Distances run outward along the axle from the gearmotor's face.

- Job: carry one robot wheel and turn it from the gearmotor.
- Motor shaft: 6 mm, ends at 22, with a flat 2.5 mm off centre from 7 outward. It comes out of a fixed 12 mm boss, which ends at 6. The shaft joint can be reached with a key only between 4 and 21.
- Ball bearing: 15 mm bore, from 43 to 48. Its inner ring is 17.9 mm outside and turns with the hub; the outer ring, 18.1 mm inside, stands still. It is pressed on from the motor side.
- A fixed bore of 21 mm surrounds the hub from 21 to 43.
- Wheel: rests on a face at 51; its bore is 12.3 mm with two flats 10.3 mm apart, from 52 to 63. A cap closes it at 63, held by a central M4 screw.
- Load: 33 N of weight, about 130 N when someone leans on the corner of an open drawer; 1.2 N m at peak.
- 80 a year.

Shaft, bearing and wheel must share one axis, so this is a turned part, with two flats milled afterwards.

It runs from 7 to 62.5 mm. The body is 14.8 mm, so the bearing slides freely along it and grips only on the last 6 mm, a 15.01 mm journal. There it meets a 17.5 mm collar, which touches the inner ring alone. The collar is 3 mm thick, and its other face seats the wheel.

Beyond it a 12 mm spigot with flats 10 mm apart drives the wheel. It ends 0.5 mm short of the cap's seat, so the screw clamps the wheel against the collar and not the cap against the hub.

The shaft goes 15 mm into a 17 mm bore. Two M4 set screws, 90° apart, hold it at 12 and 17 mm, where a key reaches; one bears on the flat. If the flat takes the peak torque alone, the screw's tip bears about 1.25 mm off centre, with 1.2 / 0.00125 = 960 N. The 4.4 mm wall hides a 4 mm screw.

The model, in FreeCAD:

```python
"""Hub. z = 0 is its motor end, 7 outward from the gearmotor's face, and z runs outward; HUB_AT and MOTOR_AT count from the middle of the robot's base."""

import FreeCAD as App
import Part
from FreeCAD import Vector

PITCH = {3: 0.5, 4: 0.7, 5: 0.8}
HUB_AT, HUB_L, HUB_D, JOURNAL_D, JOURNAL_L = 123, 55.5, 14.8, 15.01, 6  # journal 15 k6
COLLAR_D, COLLAR_L, SEAT_D, SEAT_FLATS, FLATS_L = 17.5, 3, 12, 10, 11
HUB_BORE_L = 17
HUB_TAP_L = 12
SET_SCREW_Z = (5, 10)
MOTOR_AT = 116
SHAFT_D = 6
BLOCK_L = 28
NOSE_L = 20
NOSE_END = BLOCK_L + NOSE_L
COLLAR_Z = MOTOR_AT + NOSE_END - HUB_AT
CHAMFER = 0.5


def block(x, y, z):
    """A box between three pairs of limits."""
    corner = Vector(min(x), min(y), min(z))
    return Part.makeBox(abs(x[1] - x[0]), abs(y[1] - y[0]), abs(z[1] - z[0]), corner)


def blind_thread(start, direction, d, depth):
    """A tapped hole from a point; its core hole runs three pitches deeper."""
    thread = Part.makeCylinder(d / 2, depth, start, direction)
    core = Part.makeCylinder((d - PITCH[d]) / 2, depth + 3 * PITCH[d], start, direction)
    return thread.fuse(core)


journal_z = COLLAR_Z - JOURNAL_L
cone_z = journal_z - 0.5
seat_z = COLLAR_Z + COLLAR_L

hub = Part.makeCone(HUB_D / 2 - CHAMFER, HUB_D / 2, CHAMFER)
hub = hub.multiFuse([
    Part.makeCylinder(HUB_D / 2, cone_z - CHAMFER, Vector(0, 0, CHAMFER)),  # passes freely through the bearing
    Part.makeCone(HUB_D / 2, JOURNAL_D / 2, 0.5, Vector(0, 0, cone_z)),
    Part.makeCylinder(JOURNAL_D / 2, JOURNAL_L, Vector(0, 0, journal_z)),
    Part.makeCylinder(COLLAR_D / 2, COLLAR_L, Vector(0, 0, COLLAR_Z)),
    Part.makeCylinder(SEAT_D / 2, HUB_L - CHAMFER - seat_z, Vector(0, 0, seat_z)),
    Part.makeCone(SEAT_D / 2, SEAT_D / 2 - CHAMFER, CHAMFER, Vector(0, 0, HUB_L - CHAMFER)),
]).removeSplitter()

for side in (1, -1):
    hub = hub.cut(block((side * SEAT_FLATS / 2, side * SEAT_D), (-SEAT_D, SEAT_D), (HUB_L - FLATS_L, HUB_L)))
hub = hub.cut(Part.makeCylinder(SHAFT_D / 2, HUB_BORE_L))  # 6 H7 for the gearhead's shaft
hub = hub.cut(Part.makeCone(SHAFT_D / 2 + 0.3, SHAFT_D / 2, 0.3))
hub = hub.cut(blind_thread(Vector(0, 0, HUB_L), Vector(0, 0, -1), 4, HUB_TAP_L))
hub = hub.cut(Part.makeCylinder(4 / 2, HUB_D, Vector(0, 0, SET_SCREW_Z[0]), Vector(1, 0, 0)))
hub = hub.cut(Part.makeCylinder(4 / 2, HUB_D, Vector(0, 0, SET_SCREW_Z[1]), Vector(0, 1, 0)))

result = hub.removeSplitter()
Part.show(result)
```
